Frame of the load backrest on a driverless forklift. It keeps cartons from sliding off the pallet into the mast.

- It stands on two carriage posts whose outer faces are 660 apart. Each has two M10 fixing points, 36 apart, one above the other.
- It borders a 3 mm aluminium panel, 660 wide. The panel's top edge is 488 above the lower fixing points, with 50 mm corner radii.
- From the line of the fixing points there are 30 mm forward to the forks' hooks and 78 back to the uprights.
- Braking can push a sliding load against it with 710 N in all, at worst along the top.
- It rides at the far end of the truck from the counterweight, so every kilogram is unwelcome.
- 100 a year.

Because weight here works against the truck's balance, I choose aluminium. 5052-H32 bends cold and welds to the panel.

One flat bar, 40 × 10, is bent into a hoop with two corners. This leaves no joints at the top, where cartons rub. The inner radius of 50 is five times the thickness and matches the panel. Outside, the hoop measures 680 across.

The bar stands with its 40 mm side along the push. At the upper bolt, 462 below the top, each leg sees 355 N × 462 = 164 N m. With the 11 mm hole taken out, the modulus is 2,610 mm³, so the stress is 63 MPa. Turned flat, even an undrilled bar would see about four times the stress.

Both legs run 17 below the lower bolt. All four holes are drilled for M10 and lie on the bar's centreline, where the hole costs least strength.

The part in build123d (millimetres):

```python
"""Backrest hoop.

x = 0 is the line of the fixing points, and +x points back to the uprights.
z = 0 is the floor, with the forks raised by 450: the lower fixing points are at z = 812.
"""

import math
from build123d import *

X, Y, Z = Vector(1, 0, 0), Vector(0, 1, 0), Vector(0, 0, 1)
CLEAR = {3: 3.4, 4: 4.5, 5: 5.5, 6: 6.6, 8: 9, 10: 11, 12: 13.5, 16: 17.5}  # ISO 273 medium
BAR_Y = 340
REST_W = 40
REST_T = 10
REST_Z = (795, 1310)
REST_R = 55
REST_BOLTS = (812, 848)


def sin(a):
    return math.sin(math.radians(a))


def tan(a):
    return math.tan(math.radians(a))


def on(at, way, x=None):
    """A place whose z points along the way."""
    return Plane(Vector(at), x_dir=x or (Y if abs(way.X) > 0.9 else X), z_dir=way).location


def bosses(spots, way, d, length, mode=Mode.ADD):
    with Locations(*[on(p, way) for p in spots]):
        Cylinder(d / 2, length, align=(Align.CENTER, Align.CENTER, Align.MIN), mode=mode)


def holes(spots, way, d, depth):
    bosses(spots, way, d, depth, Mode.SUBTRACT)


def shape(corners):
    """A sketch from corners (u, v) or (u, v, radius)."""
    points, ends, edges = [Vector(c[0], c[1]) for c in corners], [], []
    for k, (corner, p) in enumerate(zip(corners, points)):
        a, b = (points[k - 1] - p).normalized(), (points[(k + 1) % len(points)] - p).normalized()
        r, half = (corner[2] if len(corner) > 2 else 0), a.get_angle(b) / 2
        ends.append((p + a * (r / tan(half)), p + (a + b).normalized() * (r / sin(half) - r), p + b * (r / tan(half))) if r else (p,))
    for before, here in zip(ends[-1:] + ends, ends):
        if (here[0] - before[-1]).length > 1e-6:
            edges.append(Edge.make_line(before[-1], here[0]))
        if len(here) > 1:
            edges.append(Edge.make_three_point_arc(*here))
    return Face(Wire(edges))


def mirrored_u(half):
    return half + [(-c[0], *c[1:]) for c in half[::-1]]


def front(corners, x0, x1, mode=Mode.ADD):
    """Extrudes an outline in (y, z)."""
    extrude(Plane.YZ.offset(x0) * shape(corners), x1 - x0, dir=X, mode=mode)


def bent(path, t):
    """The section of a bent sheet: the path is one face, with its radii, and the metal lies to its left."""
    points, other = [Vector(c[0], c[1]) for c in path], []
    ways = [(b - a).normalized() for a, b in zip(points, points[1:])]
    for corner, p, a, b in zip(path, points, ways[:1] + ways, ways + ways[-1:]):
        q = p + Z.cross(a + b) * (t / (1 + a.dot(b)))
        other.append((q.X, q.Y, corner[2] - math.copysign(t, a.cross(b).Z)) if len(corner) > 2 else (q.X, q.Y))
    return path + other[::-1]


with BuildPart() as part:
    front(bent(mirrored_u([(BAR_Y, REST_Z[0]), (BAR_Y, REST_Z[1], REST_R + REST_T / 2)]), REST_T), -REST_W / 2, REST_W / 2)
    holes([(0, -BAR_Y, z) for z in REST_BOLTS], Y, CLEAR[10], 2 * BAR_Y)

result = part.part
```
